A carbon propeller is screwed on top of its motor, and the screws' heads would dig into the laminate. We want a part between the heads and the propeller.

The propeller's hub has a flat round face, 31 mm across, and is 8 mm thick. Four M3 screws pass through it into the motor, evenly spaced on a 20 mm circle. They are 16 mm long, with heads 5.7 mm across, and must keep at least 5 mm of thread in the motor. A 6 mm spigot on the motor centres the propeller from below and ends inside the hub.

The rotor lifts up to 100 N, away from the motor, and turns at up to 6,000 rpm, so the part must be balanced. Crews remove it often, outdoors and with wet hands. Six to an aircraft makes 600 a year.

Thrust pulls the propeller up against the screw heads, 25 N at each on top of the clamping force. Four bare heads bear on only about 70 mm² of laminate. A 2 mm plate under them all touches roughly 640 mm². The force spreads through it at only about 30° from each head, so most of it lands on about 165 mm², still more than twice what the bare heads have.

It is a disc 30 mm across, just inside the hub's 31 mm face, and leaves 2 mm of metal outside the heads. At 2 mm thick it uses 10 mm of the screw together with the hub, so 6 mm stays in the motor's thread. The four holes are 3.4 mm, and a 6 mm hole lies in the centre.

I choose 7075 sheet, so that the heads don't sink in with repeated fitting. A laser cuts the outline and all the holes in one setting, which keeps the disc symmetrical and so in balance. Its edges are then deburred and the whole disc is clear anodised, because bare 7075 corrodes where it lies wet against carbon.

CAD program (build123d, mm):

```python
"""Propeller washer."""

from math import cos, radians, sin
from build123d import *

CLEAR = {2.5: 2.9, 3: 3.4, 4: 4.5, 5: 5.5, 6: 6.6}  # ISO 273, medium
PLATE_T = 2
PROP_PCD = 20
SPIGOT_D = 6
CUT = Mode.SUBTRACT


def polar(r, angle):
    return r * cos(radians(angle)), r * sin(radians(angle))


def circle_of(r, count, start=0):
    return [polar(r, start + 360 * k / count) for k in range(count)]


PROP_HOLES = circle_of(PROP_PCD / 2, 4, 45)

with BuildPart() as part:
    with BuildSketch():
        Circle(15)
        Circle(SPIGOT_D / 2, mode=CUT)
        with Locations(PROP_HOLES):
            Circle(CLEAR[3] / 2, mode=CUT)
    extrude(amount=PLATE_T)

result = part.part
```
